Each rear wheel of a small toy car-like chassis has its own short axle. Distances run outward from the chassis' centre plane, in mm.

- Middle wall: a seat from 0 to 1.3, shared with the opposite axle, which must not touch this one.
- A gear turns freely on it from 1.4 to 6.2.
- A clutch, with a hub 3.1 across, is fixed on it from 6.3 to 9.0 and must not creep outward.
- Side wall: from 9.8 to 11.8. Upward load is taken there at 11.0.
- Wheel: fixed on it from 12.0, in a blind bore that ends at 16.9; the tyre's middle lies at 15.75.
- The axle is laid in from above with gear and clutch on it, and must not pull out sideways.
- All bores will follow the diameter chosen here.
- Load: 28 N upward at the tyre, when a hand leans on the toy; torque up to 8 mN m.
- 400,000 a year.

Bending beside the side wall sets the diameter. The 28 N acts 4.75 mm outside its support, which makes 133 N mm. At 1.5 mm that is 400 MPa; at 1.2 mm it would be 780. I choose 1.5 mm in bolt steel, hardened and tempered to the level of an 8.8 screw, which yields at about 640 MPa. A thicker axle would eat into the clutch's small hub.

A collar does two jobs. It is 2.8 mm across and 0.6 mm thick, and lies from 9.0 to 9.6: the clutch is pressed on up to it, and it bears on the side wall when someone pulls the wheel, with about 0.2 mm of float.

Cold heading suits this shape, since wire is cut and the collar upset without chips. The shank is knurled where clutch and wheel are pressed on, and stays smooth in the seats and under the gear. It is 16.5 mm long and starts 0.4 mm from the centre plane, so the two axles stand 0.8 mm apart. They need that: each can slip inward by about 0.2 mm before gear, clutch and wheel meet the walls, and with both wheels pushed in the ends keep about 0.4 mm apart. If each began 0.2 mm further in, they would all but touch. The middle wall's seat holds 0.9 mm of the axle, and 0.7 mm when the wheel is pulled outward. Both ends are chamfered.

The model, in CadQuery:

```python
"""Half axle."""

import cadquery as cq

FIT = 0.1
AXLE_D = 1.5
AXLE_L = 16.5
INNER_END = 0.4  # from the centre plane: keeps the two axles apart when both wheels are pushed in
THRUST_D, THRUST_T = 2.8, 0.6  # the collar's diameter and thickness
FLOAT = 0.2
THIN = 1.1  # the chassis' walls
TUB_HALF = 11
CASE_HALF = TUB_HALF - THIN
GEARS_END = CASE_HALF - FIT - FLOAT  # the collar's outer face, from the centre plane


def pin_outline(d, length, point=0.15):
    return [(0, 0), (d / 2 - point, 0), (d / 2, point), (d / 2, length - point), (d / 2 - point, length), (0, length)]


def half_axle_outline():
    """A pin with a collar; z = 0 lies at its inner end."""
    pin, top = pin_outline(AXLE_D, AXLE_L), GEARS_END - INNER_END
    return [*pin[:3], (AXLE_D / 2, top - THRUST_T), (THRUST_D / 2, top - THRUST_T), (THRUST_D / 2, top), (AXLE_D / 2, top), *pin[3:]]


points = half_axle_outline()

result = cq.Workplane("XZ").polyline(points).close().revolve(360, (0, 0, 0), (0, 1, 0))
```
